Where the load line leaves the winch, it needs a mouth that doesn't wear it. The line is a 5 mm polyethylene braid. It carries 1.2 kN in hover and about 2 kN in a hard climb, and the load can swing to any side. On the ground the line is parked on the landing gear, and then leaves at about 38° from plumb with only the hook's weight on it. Elsewhere in the winch the middle of the line never bends to a radius under 20 mm, and that should hold here too.

The mouth fixes to the underside of a nozzle with a through thread M16 x 2; the nozzle's lower face is flat and 40 mm across. It must be easy to replace, as grit comes in with the line. We need 60 a year plus spares.

The load can swing to any side, so the mouth is round and can be turned in one piece with its thread. The bore is 7 mm, which guides a 5 mm line without gripping it. At the bottom it opens as a trumpet of 20 mm radius, so the middle of the line bends to 22.5 mm. It flares to 38° from plumb, as far as the parked line leans, so the line doesn't bend sharply over the rim there. A small chamfer leads the line in at the top.

An M16 spigot, 14 mm long with a relief under the shoulder, screws into the nozzle. A collar 30 mm across seats on the nozzle's face and takes side pull off the thread. Below that the body tapers to 22 mm.

The material is 6061, light and quick to turn. Bare, it would soon be scored by gritty line, so it is tumbled smooth and hard anodised. A worn one unscrews. A body that is round all over would give a spanner no hold, either to tighten the collar on its seat or to free a thread full of grit, so two flats 27 mm apart are milled on the collar. They start 3 mm below the nozzle's face, which leaves the seat its full width, and run out in the taper, so a spanner slides on from below or from the side.

The model, in CadQuery:

```python
"""Fairlead."""

import cadquery as cq

FAIRLEAD_H = 25
TRUMPET_R = 20
FAIRLEAD = [(4.5, 14), (6.7, 14), (8, 12.7), (8, 4), (6.6, 4), (6.6, 0), (15, 0), (15, -11), (11, -15), (11, -FAIRLEAD_H + 1), (10, -FAIRLEAD_H),
            (9, -FAIRLEAD_H), (3.5, 7 - FAIRLEAD_H), (3.5, 13)]
FAIRLEAD_FLATS = (27, -3, -15)  # for a spanner: across, start and end; they run out in the taper


def spanner_flats(across, start, end):
    """Two flats, across y, between two stations along z, to cut from a round part."""
    return (
        cq.Workplane("XY", origin=(0, 0, (start + end) / 2))
        .pushPoints([(0, e * across) for e in (-1, 1)])
        .box(2 * across, across, abs(end - start))
    )


fairlead = (
    cq.Workplane("XZ")
    .polyline(FAIRLEAD)
    .close()
    .revolve(360, (0, 0, 0), (0, 1, 0))
    # the mouth is a trumpet, for a load that swings
    .edges(cq.selectors.NearestToPointSelector((0, 0, 7 - FAIRLEAD_H)))
    .fillet(TRUMPET_R)
    .cut(spanner_flats(*FAIRLEAD_FLATS))
)

result = fairlead
```
